Between the foot and the head flange of a robot's stand, an upright has to carry 29 kg and a bending moment of 118 N m from either side, and its top may lean by no more than 1 mrad. Both neighbours are weldable steel, and each has a round socket 76.5 mm in diameter and 3 mm deep; with the lower socket's floor as datum, the upper one's lies at 792 mm. Four gussets 12 mm thick are to be welded against its side just above the foot, up to 63 mm from the datum, and 200 uprights are needed each year for indoor use.

Stiffness decides this piece, not strength. A round tube is equally stiff in every direction and fits the sockets, so I take S235 tube of 76.1 mm, which at its nominal size leaves 0.2 mm all round for assembly before welding. Stock tube may be 1% oversize, though, up to 76.9 mm, and then it doesn't enter. Each end that is too large for its socket is turned down to 76.1 mm over its last 4 mm.

With a 3.6 mm wall its second moment of area is 540,000 mm⁴. The top leans at most 118,000 × 792 / (210,000 × 540,000) = 0.8 mrad, inside the limit. A 2 mm wall would lean 1.4 mrad and fail. The bending stress is only 118,000 / 14,200 = 8 MPa, so plain mild steel is enough, and it welds well to foot, flange and gussets.

The tube is sawn square to 792 mm and stands on both socket floors, so the weight passes from face to face. The bending moment doesn't: 29 kg press with only 284 N, and the welds must hold the side that would lift, with up to 118,000 / (π × 38²) = 26 N per mm of seam. Both ends therefore get a fillet weld all round; a throat of 3 mm bears this at 9 MPa. It needs no holes, and no other machining than the turning of oversize ends.

The part in CadQuery (millimetres):

```python
"""Column."""

import cadquery as cq

BASE_THICK = 20
CASTER_HIGH = 82
BASE_TOP = CASTER_HIGH + BASE_THICK
COLUMN_D, COLUMN_WALL, COLUMN_SOCKET, COLUMN_TOP = 76.1, 3.6, 3, 912
FLANGE_THICK = 12
COLUMN_FOOT = BASE_TOP + FLANGE_THICK - COLUMN_SOCKET
COLUMN_LONG = COLUMN_TOP - FLANGE_THICK + COLUMN_SOCKET - COLUMN_FOOT

result = (
    cq.Workplane("XY")
    .circle(COLUMN_D / 2)
    .circle(COLUMN_D / 2 - COLUMN_WALL)
    .extrude(COLUMN_LONG)
)
```
